Our pick-up tool lowers a holding magnet onto steel discs. The magnet must give way by 20 mm when the robot comes down too far, and must not turn, because it has a cable.

You design the sliding piece between magnet and stem. Measure from the stem's mouth. The stem has a 20 mm bore, 94 deep, with a 3 mm air hole through its wall 88 above the mouth. A spring at its bottom, 17 across, needs 39 mm when the magnet is out and can close by 20 more. An M4 screw through the stem's wall, 48 mm above the mouth, ends 7 mm from the axis. The magnet has an M8 thread and takes a stud; pushed in fully, it should land on the stem's mouth.

Load: a 5 kg disc hanging, or 2.5 kg with the tool level. Dusty, some oil, many thousands of strokes. 2,000 a year.

A plain round bar suits the bore: 19.92 mm in diameter and 75 long. With the magnet out, 55 mm is inside the stem and 20 sticks out. That is the stroke, and it leaves the spring its 39 mm. A guided length of 2.8 diameters keeps it from jamming when the tool is level and the disc pulls sideways.

One slot does two jobs. It is 4.2 mm wide and about 3.5 deep, and the M4 screw runs in it, so the magnet can't turn. The slot's upper end rests on the screw when the magnet hangs. It is 24.5 mm long, 0.5 more than the stroke needs, so at the other end the magnet lands on the stem and the screw isn't hit.

The lower end has an M8 thread, 15 deep, for the stud. Stainless 303 turns well and doesn't rust in the bore. The slot is milled.

The part in CadQuery (millimetres):

```python
"""Stem plunger, with the magnet out. z points down along the stem, toward the magnet; the stem's mouth is at z = 230."""

import cadquery as cq

LEAD = 0.5
PITCH = {3: 0.5, 4: 0.7, 5: 0.8, 6: 1, 8: 1.25, 10: 1.5, 12: 1.75}
TAP_DRILL = {3: 2.5, 4: 3.3, 5: 4.2, 6: 5, 8: 6.8, 10: 8.5, 12: 10.2}
STEM = dict(screw_at=182, m=8, thread=15, bore=20)
PLUNGER = dict(top=175, end=250, stroke=20, slot=4.2, slot_depth=3.5)
RUN_OUT = 3  # Blind threads, drilled run_out pitches deeper.

PLUNGER_SLOT = (
    cq.Workplane("XZ", origin=(0, -STEM["bore"] / 2, STEM["screw_at"] + (PLUNGER["stroke"] + 0.5) / 2))
    .slot2D(PLUNGER["stroke"] + 4.5, PLUNGER["slot"], 90)
    .extrude(-PLUNGER["slot_depth"])
)

plunger = (
    cq.Workplane("XY", origin=(0, 0, PLUNGER["top"]))
    .circle((STEM["bore"] - 0.08) / 2)
    .extrude(PLUNGER["end"] - PLUNGER["top"])
    .faces("<Z or >Z")
    .chamfer(LEAD)
    .faces(">Z")
    .workplane()
    .cboreHole(
        TAP_DRILL[STEM["m"]],
        STEM["m"],
        STEM["thread"],
        depth=STEM["thread"] + RUN_OUT * PITCH[STEM["m"]],
    )
    .cut(PLUNGER_SLOT)
)

result = plunger
```
